Between the xenon flash lamp and the monochromator there is a 38 mm gap. Bridge it with a piece that holds the condenser lens and lets no ultraviolet out.

All distances run along the beam from the monochromator's end face.
- Slit: a 10 mm foil disc, 0.2 mm thick, at the bottom of a 10.1 mm seat 4 mm deep. The new piece must hold it there.
- Lamp: front face at 38 mm, with a round port 13.5 mm across and 3 mm deep; the arc lies at 57 mm. Lamp and monochromator are screwed down separately, so their axes may differ by a few tenths.
- Lens: silica, 10 mm across, 4 mm thick, f 15 mm. It images the arc on the slit.
- Beyond the slit, 97.8 mm on, the light should fill a 25 mm mirror.
- A motor 19 mm across stands beside the beam for the first 16 mm, its axis 17 mm away.

One per reader, 1,200 a year.

Everything here lies on one axis, so the part is turned from 20 mm bar in 6061-T6 and anodised black to absorb stray light.

A 10 mm spigot, 3.8 mm long, enters the slit's seat and holds the 0.2 mm foil against its bottom. The 12 mm body passes the motor with 17 - 9.5 - 6 = 1.5 mm to spare.

The lens rests on a ledge 23 mm from the end face. That puts it about 30 mm from both arc and slit, twice its focal length, so the arc is imaged at about full size. The 7 mm bore below the lens sets the cone of light: at the mirror it is 97.8 x 7 / 27 = 25 mm across, which just fills it.

The tube ends 2 mm inside the lamp's port with 0.75 mm of play all round, so small errors between lamp and monochromator do not strain it. A 20 mm flange, 0.5 mm in front of the lamp, covers that ring, so no ultraviolet gets out straight from the arc.

CAD program (build123d, mm):

```python
"""Lamp tube. Its lens images the arc on the entrance slit; its flange traps the light at the lamp's port."""

from build123d import *

SLIT_SEAT = 4
SLIT_D = 10
SLIT_T = 0.2
TUBE_D = 12
TUBE_L = 40
TUBE_BORE = 7
TUBE_SEAT = 17
TUBE_FLANGE = (20, 35.5, 37.5)
CUT, LOW, HIGH = Mode.SUBTRACT, (Align.CENTER, Align.CENTER, Align.MIN), (Align.CENTER, Align.CENTER, Align.MAX)


def disc(d, z0, z1, points=((0, 0),), mode=Mode.ADD):
    with Locations(*[(x, y, z0) for x, y in points]):
        Cylinder(d / 2, z1 - z0, align=LOW, mode=mode)


def drill(places, d, depth):
    with Locations(*places):
        Cylinder(d / 2, depth, align=HIGH, mode=CUT)


with BuildPart() as part:
    disc(SLIT_D, SLIT_T - SLIT_SEAT, 0)
    disc(TUBE_D, 0, TUBE_L)
    disc(*TUBE_FLANGE)
    disc(TUBE_BORE, -SLIT_SEAT, TUBE_L, mode=CUT)
    drill([Pos(0, 0, TUBE_L)], SLIT_D + 0.1, TUBE_SEAT)

result = part.part
```
